Measured from a winch core's axis and middle plane (z = 0), this half-frame carries two micro servos for the lines at 90° and 270°: ears on z = 10.5, cases 22.8 × 12.2 mm set across the lines, screws 27.8 apart, shafts 10 mm out and 6.25 mm beside each line, with 15 mm spools, 3.6 thick, in the middle plane. It also holds a line guide with a 3.08 mm neck, 8.5 mm long, on each line, 25.1 mm out, a board at z = 29.5 on two screws 11 mm from the axis, and two flat leads that pass its rim at about 50° and 135°; four M2 screws at (21.2, 7.5) and its quarter turns clamp it between a plate's 6.4 mm legs at z = 9.5 and the other half, met at z = −3.5 beside its own lines and +3.5 beside the others. A stalled line pulls 24 N, slack 0.5 mm line must stay on its spool, and five are needed a year.

So many levels and undercuts in one piece, five times a year, point to powder-printed PA12.

A deck 2.2 mm thick and 26 mm in radius carries the servos in windows with 0.25 mm of play a side. Pads thicken it to 4.5 mm under the servo screws, which cut their own thread in 1.6 mm holes.

Round each spool stands a wall 1 mm thick, 0.35 mm from the flanges: a 0.5 mm line cannot pass between them. The wall is open over about 100°, where the line leaves. The other half's wall covers part of this mouth, but of the 6.6 mm of line from the drum to the guide's neck, the last 2.5 mm, past the flanges' rim, lie open: whether a slack loop can climb over the flange there must be tried on the first frame. Pillars 3 mm thick hold the guides in 3.0 mm holes, a press fit on their necks. Its grip is only 0.08 mm, and printed holes stray by some 0.2 mm, so in holes printed at 3.0 mm the guides could sit loose or not go in. These two are therefore modelled and printed at 2.7 mm and reamed to 3.0: even one that prints at 2.9 leaves the reamer 0.1 mm to cut. Each pillar joins a tie-screw boss, which stiffens it.

The bosses meet the other half at two heights. Two neighbouring ones end in spigots, 4.2 mm across and 1.5 high, so the halves fit in one position only. Seats 1 mm deep locate the plate's legs.

Two 5 mm posts between the servos reach the board. Slotted hooks at the rim keep leads off the lines.

CAD program (CadQuery, mm):

```python
"""Front frame."""

import math
import cadquery as cq

LINE_D = 0.5  # pre-stretched polyethylene braid, 300 N
SERVO_L, SERVO_W = 22.8, 12.2
SERVO_EAR_T = 2.5
SERVO_PITCH = 27.8
SERVO_UP, SERVO_DOWN = 6.8, 15.9  # top and bottom of the case from the ears' underside
SERVO_AXIS = 6.1  # output from the nearer end
SERVO_COLLAR_H = 4
SPLINE_H = 3
SPLINE_L = 2.6
SERVO_MID = SERVO_AXIS - SERVO_L / 2
SPLINE_TOP = SERVO_UP + SERVO_COLLAR_H + SPLINE_H
WIRES = {1: 90, 2: 0, 3: 270, 4: 180}  # direction of each line
FRONT, REAR = 1, -1
SIDE = {1: FRONT, 2: REAR, 3: FRONT, 4: REAR}  # where its servo stands
DRUM_D = 12
SPOOL_D = 15
SPOOL_W = 3.6
PITCH_R = (DRUM_D + LINE_D) / 2
SPOOL_AT = (10, PITCH_R)  # along and beside its line
EAR_Z = SPLINE_TOP - SPLINE_L + SPOOL_W / 2
EYELET_NECK = 3
EYELET_REAM = 0.3  # the eyelets' holes are printed this much smaller, then reamed to EYELET_NECK
DECK_R, DECK_T = 26, 2.2
DECK_Z = EAR_Z - SERVO_EAR_T
WINDOW_PLAY = 0.5
PAD_D, PAD_Z, EAR_PILOT = 5.2, 6, 6.5
PILOT_D = 1.6  # for thread-forming screws of 2 mm
KEEPER_GAP, KEEPER_T, KEEPER_ARC = 0.35, 1, (-26, 232)
PILLAR_X, PILLAR_T, PILLAR_W = 23.6, 3, 11
PILLAR_PAST = 3.5  # a pillar reaches this far past the plane of the lines, and there meets the other half's boss
TIE_AT = (21.2, 7.5)
TIE_HOLE = 2.4
BOSS_D = 6.4
SPIGOT_D, SPIGOT_H = 4.2, 1.5
LEG_SUNK, LEG_PLAY, LEG_RIM, LEAD_IN = 1, 0.6, 1, 0.3  # the plates' legs stand in seats in the deck
POST_D, POST_X, POST_PILOT = 5, 11, 9
HOOK_R, HOOK_T, HOOK_SLOT_R, HOOK_SLOT_W = 31.5, 4, 26.5, 2.8
LEAD_HOOK = (107, 140, 128, 146)
LINK_HOOK = (36, 61, 47, 67)
BOARD_Z = EAR_Z + SERVO_DOWN + 0.6


def polar(radius, angle):
    return radius * math.cos(math.radians(angle)), radius * math.sin(math.radians(angle))


def own_lines(side):
    return [n for n in WIRES if SIDE[n] == side]


def turned(shape, n):
    """A shape drawn along +x, turned to a line."""
    return shape.rotate((0, 0, 0), (0, 0, 1), WIRES[n])


def slot_arc(plane, radius, start, end, width):
    """A round-ended slot along an arc about the plane's origin."""
    inner, outer = radius - width / 2, radius + width / 2
    middle = (start + end) / 2
    (sx, sy), (sdx, sdy) = polar(radius, start), polar(width / 2, start - 90)
    (ex, ey), (edx, edy) = polar(radius, end), polar(width / 2, end + 90)
    return (
        plane.moveTo(*polar(outer, start))
        .threePointArc(polar(outer, middle), polar(outer, end))
        .threePointArc((ex + edx, ey + edy), polar(inner, end))
        .threePointArc(polar(inner, middle), polar(inner, start))
        .threePointArc((sx + sdx, sy + sdy), polar(outer, start))
        .close()
    )


def hook_blank(start, end):
    return (
        deck.moveTo(0, 0)
        .lineTo(*polar(HOOK_R, start))
        .threePointArc(polar(HOOK_R, (start + end) / 2), polar(HOOK_R, end))
        .close()
        .extrude(-HOOK_T)
        .edges("|Z")
        .filter(lambda e: math.hypot(e.Center().x, e.Center().y) > HOOK_R / 2)
        .fillet(0.6)
        .cut(deck.circle(DECK_R - 3).extrude(-HOOK_T))
    )


side = FRONT
hooks = (LEAD_HOOK, LINK_HOOK)

deck = cq.Workplane("XY", origin=(0, 0, DECK_Z))
tie_radius = math.hypot(*TIE_AT)
tie_angle = math.degrees(math.atan2(TIE_AT[1], TIE_AT[0]))
ties = [polar(tie_radius, tie_angle + 90 * k) for k in range(4)]
ears = [(SPOOL_AT[0], SPOOL_AT[1] + SERVO_MID + end * SERVO_PITCH / 2) for end in (-1, 1)]

part = deck.circle(DECK_R).extrude(-DECK_T)
part = part.union(deck.pushPoints(ties).circle((BOSS_D + LEG_PLAY) / 2 + LEG_RIM).extrude(-DECK_T))
for hook in hooks:
    part = part.union(hook_blank(*hook[:2]))
for _, _, start, end in hooks:
    part = part.cut(slot_arc(deck, HOOK_SLOT_R, start, end, HOOK_SLOT_W).extrude(-HOOK_T))

# pads for the servos' screws
pads = deck.pushPoints(ears).circle(PAD_D / 2).extrude(-(DECK_Z - PAD_Z))
# keepers
keeper = slot_arc(
    deck.center(*SPOOL_AT), (SPOOL_D + KEEPER_T) / 2 + KEEPER_GAP, *KEEPER_ARC, KEEPER_T
).extrude(-(DECK_Z + SPOOL_W / 2))
# bosses for the tie screws
part = part.union(deck.pushPoints(ties).circle(BOSS_D / 2).extrude(-(DECK_Z - PILLAR_PAST)))
# pillars, each with an eyelet's seat and a long boss
pillar = deck.moveTo(PILLAR_X, 0).rect(PILLAR_T, PILLAR_W).extrude(-(DECK_Z + PILLAR_PAST))
boss = deck.moveTo(*TIE_AT).circle(BOSS_D / 2).extrude(-(DECK_Z + PILLAR_PAST))
post = deck.moveTo(0, POST_X).circle(POST_D / 2).extrude(BOARD_Z - DECK_Z)
for n in own_lines(side):
    for feature in (pads, keeper, pillar, boss, post):
        part = part.union(turned(feature, n))

window = cq.Workplane(
    "XY", origin=(SPOOL_AT[0], SPOOL_AT[1] + SERVO_MID, EAR_Z - SERVO_UP - WINDOW_PLAY)
).box(
    SERVO_W + WINDOW_PLAY, SERVO_L + WINDOW_PLAY, SERVO_UP + WINDOW_PLAY, centered=(True, True, False)
)
ear_pilots = deck.pushPoints(ears).circle(PILOT_D / 2).extrude(-EAR_PILOT)
post_pilot = cq.Workplane("XY", origin=(0, POST_X, BOARD_Z)).circle(PILOT_D / 2).extrude(-POST_PILOT)
eyelet_hole = (
    cq.Workplane("YZ", origin=(PILLAR_X + PILLAR_T / 2, 0, 0))
    .circle((EYELET_NECK - EYELET_REAM) / 2)
    .extrude(-PILLAR_T)
)
for n in own_lines(side):
    for feature in (window, ear_pilots, post_pilot, eyelet_hole):
        part = part.cut(turned(feature, n))

for n in (1, 2):  # two neighbouring spigots: the halves meet in one way only
    spigot = (
        cq.Workplane("XY", origin=(*TIE_AT, -SIDE[n] * PILLAR_PAST))
        .circle(SPIGOT_D / 2)
        .extrude(-SPIGOT_H)
        .faces("<Z")
        .edges()
        .chamfer(LEAD_IN)
    )
    part = part.union(turned(spigot, n))

# seats for the plate's legs
part = part.cut(deck.pushPoints(ties).circle(TIE_HOLE / 2).extrude(-2 * DECK_Z))
part = part.cut(deck.pushPoints(ties).circle((BOSS_D + LEG_PLAY) / 2).extrude(-LEG_SUNK))

result = part
```
